A damper's solenoid valve is held shut by a small spring, 5.2 mm outside, of 0.7 mm wire and 6 N/mm. It should press with 6 N when fitted, but lengths and spring scatter by 2 N either way, and the valve needs 0.3 N. Design the piece that corrects this. It lies under the spring at the bottom of a 5.4 mm hole in the plunger, where a 2.9 mm oil passage must stay open. It sits in hot oil and sees up to 13 N, many times a second. One goes into each of 400 valves a year, chosen when the valve is gauged.

Since 0.05 mm of thickness changes the preload by 0.3 N, a ladder of flat washers does the job without any adjuster in the oil. They run from 0.1 to 0.9 mm in steps of 0.05 mm. The middle one, 0.5 mm, suits a nominal valve, and 0.4 mm either way covers 2.4 N.

All thicknesses share one outline: 5.2 mm outside, so it drops into the hole and backs the whole coil, and 3 mm inside, just wider than the oil passage. They are laser-cut from hardened spring-steel strip, which the spring's end won't dent. The thin ones would not survive a tumbler, so edges and faces are polished.

The model, in CadQuery:

```python
"""Setting shim. Sets the spring's preload. It lies in the plunger's nest and leaves its passage open."""

import cadquery as cq

RETURN_D = 5.2
SETTING_T = 0.5  # the shim under that spring is picked for each valve, from 0.1 to 0.9 in steps of 0.05, so that 0.75 A lifts the plunger 0.7
CROSS_D = 3

result = (
    cq.Workplane("XY")
    .circle(RETURN_D / 2)
    .circle(CROSS_D / 2)
    .extrude(SETTING_T)
)
```
